A belt countershaft in a robot arm stands upright on a carrier plate and needs its upper bearing held. Origin: shaft axis on the plate's top face; x along the belt.

The bearing is a 6000 (10 × 26 × 8), from height 30 to 38. The bearing below already locates the shaft, so this one must be free endways. Under it turns a pulley 32 mm across, up to height 29. Its 25 mm belt leaves along +x and is 35 mm wide over both strands at x 18.

The plate has M5 threads at y ±28, and 4 mm dowels standing 6 mm out at (11, 28) and (−11, −28). A motor hangs 41 mm above the plate.

The bearing pulls with up to 800 N along x, pretension included. The piece comes off for belt changes and must return to the same place. One per robot, 300 robots a year.

It has to straddle a running belt, stay under 41 mm and come back to the same place each time. A small portal milled from 6061-T6 does that at 300 a year without tooling.

The block is 36 × 70 × 40 mm. A tunnel 42 wide and 30 high runs through it along the belt and leaves more than 3 mm beside each strand. The two legs are 14 mm thick. The belt's 800 N at height 34 bends them along their 36 mm side: 27,200 / (2 × 14 × 36² / 6) = 4.5 MPa.

The bearing seat opens from the tunnel: 26.01 mm, a sliding fit, and 0.3 mm deeper than the bearing, so the shaft can grow.

The M5 heads are sunk 9 mm, to stay clear of the motor. One dowel fits a 4.02 mm hole. The other stands in a slot that points at the first, so small errors in their spacing can't jam the bridge, yet it can't turn.

CAD program (CadQuery, mm):

```python
"""Bearing bridge. Holds the countershaft above the belt."""

from math import atan2, degrees
import cadquery as cq

CLEAR = {3: 3.4, 4: 4.5, 5: 5.5, 6: 6.6, 8: 9, 12: 14}
SINK = {3: 6.5, 4: 8, 5: 10, 6: 11, 8: 15}
LEAD_IN = 0.5

UPPER_BEARING = (10, 26, 8)
BRIDGE_SIZE = (36, 70, 40)
BRIDGE_WAY = (42, 30)
BRIDGE_FLOAT = 0.3
BRIDGE_DOWEL = (4, 12)
BRIDGE_SCREWS, BRIDGE_DOWELS, DOWEL_TRAVEL = [(0, 28), (0, -28)], [(11, 28), (-11, -28)], 1  # the second dowel stands in a slot that points at the first

(length, width, top), (way, under), (_, d, w) = BRIDGE_SIZE, BRIDGE_WAY, UPPER_BEARING
dowel_d, dowel_depth = BRIDGE_DOWEL[0] + 0.02, BRIDGE_DOWEL[1] / 2 + 1
(x0, y0), (x1, y1) = BRIDGE_DOWELS
slot_angle = degrees(atan2(y0 - y1, x0 - x1))

# A bore with a lead-in at its mouth.
bore_r, floor = (d + 0.01) / 2, under + w + BRIDGE_FLOAT
seat = (
    cq.Workplane("XZ")
    .polyline([
        (0, under),
        (bore_r + LEAD_IN, under),
        (bore_r, under + LEAD_IN),
        (bore_r, floor),
        ((d - 5) / 2, floor),
        ((d - 5) / 2, top),
        (0, top),
    ])
    .close()
    .revolve(360, (0, 0), (0, 1))
)

bridge = (
    cq.Workplane("XY")
    .box(length, width, top, centered=(True, True, False))
    .edges("|Z")
    .fillet(3)
    .cut(cq.Workplane("XY").box(length, way, under, centered=(True, True, False)))
    .cut(seat)
)

slot = (
    cq.Workplane("XY")
    .pushPoints(BRIDGE_DOWELS[1:])
    .slot2D(dowel_d + DOWEL_TRAVEL, dowel_d, slot_angle)
    .extrude(dowel_depth)
)
screws = (
    cq.Workplane("XY")
    .pushPoints(BRIDGE_SCREWS)
    .circle(CLEAR[5] / 2)
    .extrude(top)
)
heads = (
    cq.Workplane("XY", origin=(0, 0, top))
    .pushPoints(BRIDGE_SCREWS)
    .circle(SINK[5] / 2)
    .extrude(-9)
)
dowel = (
    cq.Workplane("XY")
    .pushPoints(BRIDGE_DOWELS[:1])
    .circle(dowel_d / 2)
    .extrude(dowel_depth)
    .pushPoints(BRIDGE_DOWELS[:1])
    .circle((dowel_d - 0.2) / 2)
    .extrude(dowel_depth + 1)
)

result = bridge.cut(slot).cut(screws).cut(heads).cut(dowel)
```
